Two swivel castors at the front of a low vehicle share one beam that tilts about a central pivot, so that a 4 mm step under one castor unloads no wheel. From the pivot's middle, the castors' top plates, 100 x 85 with M8 holes at 80 x 60, are centred at x ±155, level with the top of a pivot block 60 x 76 that has M6 threads at x ±21, y ±25. A fixed ceiling is 22 mm above that level, and two rubber buffers, 25 across and 10 high on M6 x 8 studs, must stop the tilt at x ±105. A fork straddles the middle out to x ±40, with legs at y ±41 and its bridge 16 mm above the block. Each castor pushes up with 1,170 N in braking; 60 a year.

Headroom decides the form. The 4 mm step tilts the beam 0.74°, which lifts a buffer's outer edge 1.5 mm. With 10 mm of buffer under a 22 mm ceiling, a flat plate of 10 mm leaves a 2 mm gap.

The castors push up and the block's screws hold the middle down, so the bending peaks at those screws: 1,170 x 134 = 157 Nm on (76 − 13.2) x 10²/6 = 1,047 mm³ gives 150 MPa. S355 keeps a factor of more than two on yield.

The plate is laser-cut. It is 76 wide in the middle, to pass between the fork legs, and widens to pads of 104 x 86 under the castors. Each pad has a 50 mm opening over the king pin, which also saves 0.15 kg. Ten millimetres is enough thread for the M8 castor screws and the buffer studs, so no nuts take up headroom. Four 6.6 mm holes take the block's screws.

CAD program (CadQuery, mm):

```python
"""Rocker beam. The origin is straight above the pivot's middle, level with the top of the pivot block; z points up."""

import cadquery as cq

CLEAR = {3: 3.4, 4: 4.5, 5: 5.5, 6: 6.6, 8: 9}  # clearance holes, ISO 273
SIDES = (1, -1)  # left, right
CASTOR_X = 155
CASTOR_HOLES = (80, 60)
BEAM_W, BEAM_T, BEAM_PAD, BEAM_HOLE = 76, 10, (104, 86), 50  # a pad for each castor, open over its king pin
BLOCK_SCREWS = (42, 50)
BUFFER_X = 105


def grid(pitch_x, pitch_y, x=0, y=0):
    """The four corners of a screw pattern."""
    return [(x + i * pitch_x / 2, y + j * pitch_y / 2) for i in SIDES for j in (-1, 1)]


CASTORS = [(side * CASTOR_X, 0) for side in SIDES]
CASTOR_SCREWS = [spot for side in SIDES for spot in grid(*CASTOR_HOLES, side * CASTOR_X)]
BUFFERS = [(side * BUFFER_X, 0) for side in SIDES]

pads = cq.Workplane("XY").pushPoints(CASTORS).rect(*BEAM_PAD).extrude(BEAM_T).edges("|Z").fillet(6)

beam = (
    cq.Workplane("XY")
    .rect(2 * CASTOR_X, BEAM_W)
    .extrude(BEAM_T)
    .union(pads)
    .faces(">Z")
    .workplane(origin=(0, 0, BEAM_T))
    .pushPoints(CASTORS)
    .hole(BEAM_HOLE)
    .pushPoints(CASTOR_SCREWS)
    .hole(8)
    .pushPoints(BUFFERS)
    .hole(6)
    .pushPoints(grid(*BLOCK_SCREWS))
    .hole(CLEAR[6])
)

result = beam
```
